On a robot's elbow shaft, this ring spaces two tapered roller bearings and gives two lip seals something to run on.

Datum: the outer face of the first bearing's inner ring, measured along the shaft.
- Shaft diameter 60. The first inner ring has a 65 bore, the second a 60 bore and begins at 55.
- Seals for a 72 track: one from 19 to 29, the other from 42 to 52.
- A shaft nut clamps the whole row through this ring.
- The seals turn against it at up to 240°/s, in grease inside and cement dust outside.
- Needed: 200 a year.

Length, outside and shaft size come from the neighbours: 55, 72 and 60 mm. What remains is fit, squareness and wear.

The bore is 60.1 mm, so the sleeve slides on by hand. Seal track and bore are turned in one chucking. After hardening, the track is plunge-ground on a mandrel in the bore, which keeps it true to the shaft within the bore's play and leaves no turning spiral under the lips. Both ends are ground parallel within 0.02 mm, so that the nut doesn't tilt the bearing rings. One plain cylinder serves both seals.

The first ring's bore is 65 mm, so the sleeve presses on it only from there outward. Chamfers of 0.5 mm leave a band at most 3 mm wide, less the ring's own chamfer, to pass the nut's clamping force.

The seals rub at only 0.15 m/s, but dust makes the lip abrasive, and a track in dust needs about 55 HRC. Heat-treated 42CrMo4 tube has only about 30, so its track is induction-hardened to 55 HRC, about 1 mm deep. The wall is 6 mm.

A 72 mm lip needs a lead-in that starts at about 67.5 mm; a 0.5 mm chamfer starts at 71, and could cut the seals at assembly. So the end at the second ring has a lead-in 2.25 mm deep and 4 mm long, about 29° to the axis. It is polished after the track is ground, so that no sharp edge is left between them. It begins at 51, 1 mm inside the second seal's width, but that seal's lip rubs some 2 to 3 mm in from there, on the full track.

Both seals must go on over that end. The elbow's designer is therefore asked to put the sleeve on the shaft before the cap that holds the first seal; the link then brings the second. The lead-in leaves the second ring a band 3.2 mm wide, less that ring's own chamfer. The first ring's end has no width to spare and keeps its 0.5 mm chamfer. Turned round, the sleeve would give the first ring 1.25 mm at most, less its chamfer, so the lead-in must face the nut.

The model, in CadQuery:

```python
"""Link sleeve."""

import cadquery as cq

FORK_BEARING = (60, 95, 23)
ELBOW_BEARING = (65, 100, 23)
LINK_SEAL = (72, 100, 10)
LIP_LEAD = (67.5, 4)  # the lead-in over which both seals go on: its small diameter and its length
ELBOW_HALF = 72
ELBOW_SPACER = 28
HOST_IN = 165
LINK_RIB_AT = HOST_IN + LINK_SEAL[2] + 3 + FORK_BEARING[2]

ELBOW_STACK = ELBOW_HALF + ELBOW_SPACER + ELBOW_BEARING[2]

SLEEVE_L = LINK_RIB_AT - FORK_BEARING[2] - ELBOW_STACK

lead = 0.5
outer = LINK_SEAL[0] / 2
bore = (FORK_BEARING[0] + 0.1) / 2
lip_d, lip_length = LIP_LEAD

result = (
    cq.Workplane("XZ")
    .polyline(
        [
            (bore + lead, 0),
            (outer - lead, 0),
            (outer, lead),
            (outer, SLEEVE_L - lip_length),
            (lip_d / 2, SLEEVE_L),  # at the second ring's end
            (bore + lead, SLEEVE_L),
            (bore, SLEEVE_L - lead),
            (bore, lead),
        ]
    )
    .close()
    .revolve(360, (0, 0, 0), (0, 1, 0))
)
```
